A robot vacuum's brush is driven through a small gear case. This double gear takes the motor's speed down and passes it on. Heights are from the case's inner thrust boss.

- Fixed steel pin, 2 mm. Thrust bosses of 4.6 mm diameter at z 0 and z 7.8.
- Input: acetal pinion, module 0.6, 12 teeth, shift +0.3, face z 3.1 to 7.6, at 18 mm centres.
- Output: acetal gear, module 0.8, 30 teeth, shift -0.15, face z 0.2 to 4.3 with 0.2 mm of end play each way, at 17.6 mm centres on the opposite side.
- Case wall at radius 15.8. The cover lies at z 8 and has a ring groove at radius 4.2, 2.4 wide and 0.4 deep.
- 0.03 N·m in use and 0.14 N·m in a jam, measured at this gear, at about 2,100 rpm; greased for life.
- 50,000 a year.

Both mates are acetal, so I choose PA6: the unlike pair wears less than acetal on itself. The centre distances give 48 teeth for the wheel and 14 for the pinion; the shifts, -0.3 and +0.15, mirror the mates'.

In a jam the pinion carries 140 / 5.6 = 25 N, or 25 / (4.1 × 0.8 × 0.3) = 25 MPa. Nylon takes that for the moment it lasts.

One moulding holds both gears, z 0.2 to 7.6, with 0.4 mm of end play. The wheel starts at z 4.8, 0.5 mm above the output gear. This gear can drop 0.2 mm and that one can rise 0.2 mm, so with a gap of 0.3 mm their faces could overlap by 0.1 mm and rub; 0.5 mm leaves 0.1 mm at worst. With 2.8 mm of face the wheel takes 140 / 14.4 = 9.7 N in a jam, or 9.7 / (2.8 × 0.6 × 0.3) = 19 MPa. Its web is cored to 1.8 mm, so it cools evenly and stays round. The 2.2 mm bore leaves room for grease.

The gate must not touch a thrust boss. A small pad beside the hub takes it at radius 4.2, where its stub runs free in the cover's groove.

The part in build123d (millimetres):

```python
"""Cluster gear. Heights here are 2 mm more than the brief's: the inner thrust boss ends at z 2."""

import math
from build123d import *

DRAFT = 1
PLAY = 0.2
GATE_R = 4.2
GATE_PAD = 2.2
PINION_SHIFT = 0.3
ARM_W = 17.5
GEAR_PIN_D = 2
ROLLER_FIRST, ROLLER_SECOND = (0.6, 12, 48), (0.8, 14, 30, 22)  # module and teeth from the motor on
IDLER_SHIFT = 0.15
ROLLER_LAYER_IN = (2.2, 6.3)
ROLLER_LAYER_OUT = (6.8, 9.6)  # starts 0.5 above the output gear, as each of the two can float by 0.2


def polar(radius, angle, about=(0, 0)):
    return about[0] + radius * math.cos(math.radians(angle)), about[1] + radius * math.sin(math.radians(angle))


def discs(diameter, *centres):
    with BuildSketch() as outline:
        with Locations(*(centres or [(0, 0)])):
            Circle(diameter / 2)
    return outline.sketch


def ring(outside, bore, *centres):
    return discs(outside, *centres) - discs(bore, *centres)


def hull(*circles):
    """The outline of a band laid round circles (u, v, radius), anticlockwise."""
    normals = []
    for (u0, v0, r0), (u1, v1, r1) in zip(circles, circles[1:] + circles[:1]):
        normals.append(math.degrees(math.atan2(v1 - v0, u1 - u0) - math.acos((r0 - r1) / math.hypot(u1 - u0, v1 - v0))))
    with BuildSketch() as outline:
        with BuildLine():
            for k, (u, v, radius) in enumerate(circles):
                wrap, following = (normals[k] - normals[k - 1]) % 360, circles[(k + 1) % len(circles)]
                ThreePointArc(*[polar(radius, normals[k] - wrap * part, (u, v)) for part in (1, 0.5, 0)])
                Line(polar(radius, normals[k], (u, v)), polar(following[2], normals[k], following[:2]))
        make_face()
    return outline.sketch


def track(width, *points):
    """A line of that width with round ends and bends."""
    return Sketch() + [hull((*a, width / 2), (*b, width / 2)) for a, b in zip(points, points[1:])]


def teeth(module, count, shift=0):
    """An involute spur gear, 20 degrees, with a tooth on +x, thinned for backlash."""
    pitch, pressure = module * count / 2, math.radians(20)
    base, tip, root = pitch * math.cos(pressure), pitch + module * (1 + shift), pitch - module * (1.25 - shift)
    start = max(base, root)

    def half_tooth(radius):
        roll = math.acos(base / radius)
        at_pitch = (math.pi / 2 + 2 * shift * math.tan(pressure) - 0.12) / count
        return math.degrees(at_pitch + math.tan(pressure) - pressure - math.tan(roll) + roll)

    with BuildSketch() as outline:
        with BuildLine():
            edges = []
            for angle in (360 * k / count for k in range(count)):
                for way in (-1, 1):
                    edges.append(Edge.make_three_point_arc(*[polar(r, angle + way * half_tooth(r)) for r in (start, (start + tip) / 2, tip)]))
                    if root < base:
                        edges.append(Edge.make_line(*[polar(r, angle + way * half_tooth(start)) for r in (root, start)]))
                edges.append(Edge.make_line(polar(tip, angle - half_tooth(tip)), polar(tip, angle + half_tooth(tip))))
                edges.append(Edge.make_line(polar(root, angle + half_tooth(start)), polar(root, angle + 360 / count - half_tooth(start))))
            add(edges)
        make_face()
    return outline.sketch


def drafted(sketch, start, end, draft=DRAFT, on=Plane.XY):
    """The sketch extruded from one level to another: it has its size at start and narrows by the draft."""
    base, way = on.offset(start), math.copysign(1, end - start)
    solids = extrude(base * sketch, abs(end - start), dir=base.z_dir * way, mode=Mode.PRIVATE).solids()
    if draft:
        solids = [s.draft([f for f in s.faces() if abs(f.normal_at().dot(base.z_dir)) < 0.5], base, way * draft) for s in solids]
    return Part(solids)


def rise(sketch, start, end, draft=DRAFT, on=Plane.XY):
    """A wall, rib or boss, widest at start."""
    add(drafted(sketch, start, end, draft, on))


def sink(sketch, start, end, draft=DRAFT, on=Plane.XY):
    """A pocket or hole, widest at start."""
    add(drafted(sketch, start, end, draft, on), mode=Mode.SUBTRACT)


def spur_gear(module, count, shift, face, bore, hub, pinion=None, pad=False):
    """A moulded wheel with a cored web; pinion: module, teeth, shift and where its face ends; pad: beside the hub, for the gate."""
    low, high = face
    root = module * (count / 2 - 1.25 + shift)
    with BuildPart() as gear:
        rise(teeth(module, count, shift), low, high, 0)
        if 2 * root - hub > 7:
            sink(ring(2 * root - 3, hub), high, low + 1.8)
        if pad:
            rise(track(GATE_PAD, (0, 0), (GATE_R, 0)), low + 1.8, high)
        if pinion:
            rise(teeth(*pinion[:3]), low, pinion[3], 0)
        sink(discs(bore), -5, ARM_W, 0)
    return gear.part


module, _, count = ROLLER_FIRST

result = spur_gear(module, count, -PINION_SHIFT, ROLLER_LAYER_OUT, GEAR_PIN_D + PLAY, 5.4, (*ROLLER_SECOND[:2], IDLER_SHIFT, ROLLER_LAYER_IN[0]), pad=True)
```
